Where a servo's lead leaves the housing, it needs a piece that keeps out dust, stops a tug from reaching the solder joints and saves the lead from a sharp bend. The opening is 4.6 mm square in a wall 1.25 mm thick, its lower 3.5 mm in one housing part and the rest in another that closes on it; inside, a floor lies 3.4 mm below the opening's centre and the circuit board begins 3.6 mm behind the wall. Through it pass three wires of 1.2 mm, which outside the wall lie in a soft sleeve of 4.0 mm. Cars run outdoors on damp ground, with grease and oil about; 50,000 a year.

The two housing parts can trap a groove, so the piece needs no fastening. I mould it in NBR, which stands grease. The neck is 4.9 mm square in the 4.6 mm opening; the 0.3 mm of squeeze closes the gap, and the square shape stops it from turning. Inside, a flange 6.4 mm square and 1 mm thick keeps a tug from drawing the piece out of the wall. It clears the floor by 0.2 mm and ends well short of the board.

Outside, a round boot of up to 6.5 mm reaches 8.3 mm along the lead and spreads the bend. Its bore is stepped. The outer part, 3.7 mm, grips the sleeve, which ends against a shoulder 1.2 mm outside the wall. The inner part is 2.4 mm and grips the three wires, whose bundle measures about 2.6 mm. A single stepped core pin forms both.

I have the wires glued into the inner bore over its full 3.5 mm, with a cyanoacrylate that suits their insulation. Friction alone does not keep a tug from the solder joints: the bore's stretch presses with some 0.15 MPa on 26 mm², the neck's squeeze adds about as much again, and at a friction of 0.5 unglued wires slip at roughly 4 N, where a hand easily pulls 20 N. Three round wires touch the bore on 13 mm² at most, so 20 N asks 1.5 MPa of the bond, and 3 MPa if only half of that touches; such glues commonly hold more on NBR. The rubber gives a little before it holds, so I ask the lead's designer for 2 mm of slack in the wires between the flange and their solder joints. A pull of 20 N on the first glued leads, fitted in the housing, must then prove both bond and flange, and that the wires inside stay slack.

CAD program (FreeCAD, mm):

```python
"""Grommet. Along X, with the case's outer face at x = 0."""

import FreeCAD as App
import Part
from FreeCAD import Vector

CORNER_R = 1.0
LEAD_IN = 0.3
END_PLAY = 0.05
CASE_WALL = 1.25
BOOT = [(0.0, 5.0), (0.6, 6.1), (3.2, 6.5), (6.0, 6.3), (8.3, 6.2)]  # distance from the case, diameter
GROMMET_NECK, GROMMET_SQUEEZE = 4.6, 0.3
GROMMET_FLANGE_W, GROMMET_FLANGE_T = 6.4, 1.0
SLEEVE_STOP = 1.2
SLEEVE_BORE_D, WIRES_BORE_D = 3.7, 2.4  # they grip the sleeve and the three wires, which are also glued in


def rounded_block(x, length, width, radius):
    block = Part.makeBox(length, width, width, Vector(x, -width / 2, -width / 2))
    edges = [e for e in block.Edges if abs(e.tangentAt(e.FirstParameter).x) > 0.9]
    return block.makeFillet(radius, edges)


neck_l = CASE_WALL + END_PLAY
outside = [Vector(x + END_PLAY, d / 2, 0) for x, d in BOOT]
spline = Part.BSplineCurve()
spline.interpolate(outside[1:])
lines = Part.makePolygon([outside[-1], Vector(outside[-1].x, 0, 0), Vector(END_PLAY, 0, 0)] + outside[:2])
profile = Part.Face(Part.Wire([spline.toShape()] + lines.Edges))
grommet = profile.revolve(Vector(0, 0, 0), Vector(1, 0, 0), 360)

# Neck and inner flange
neck = rounded_block(-neck_l, neck_l + END_PLAY, GROMMET_NECK + GROMMET_SQUEEZE, LEAD_IN)
flange = rounded_block(-neck_l - GROMMET_FLANGE_T, GROMMET_FLANGE_T, GROMMET_FLANGE_W, CORNER_R)
grommet = grommet.fuse(neck).fuse(flange).removeSplitter()

stop = Vector(SLEEVE_STOP, 0, 0)
grommet = grommet.cut(Part.makeCylinder(SLEEVE_BORE_D / 2, BOOT[-1][0], stop, Vector(1, 0, 0)))
grommet = grommet.cut(Part.makeCylinder(WIRES_BORE_D / 2, BOOT[-1][0], stop, Vector(-1, 0, 0)))

result = grommet
Part.show(result)
```
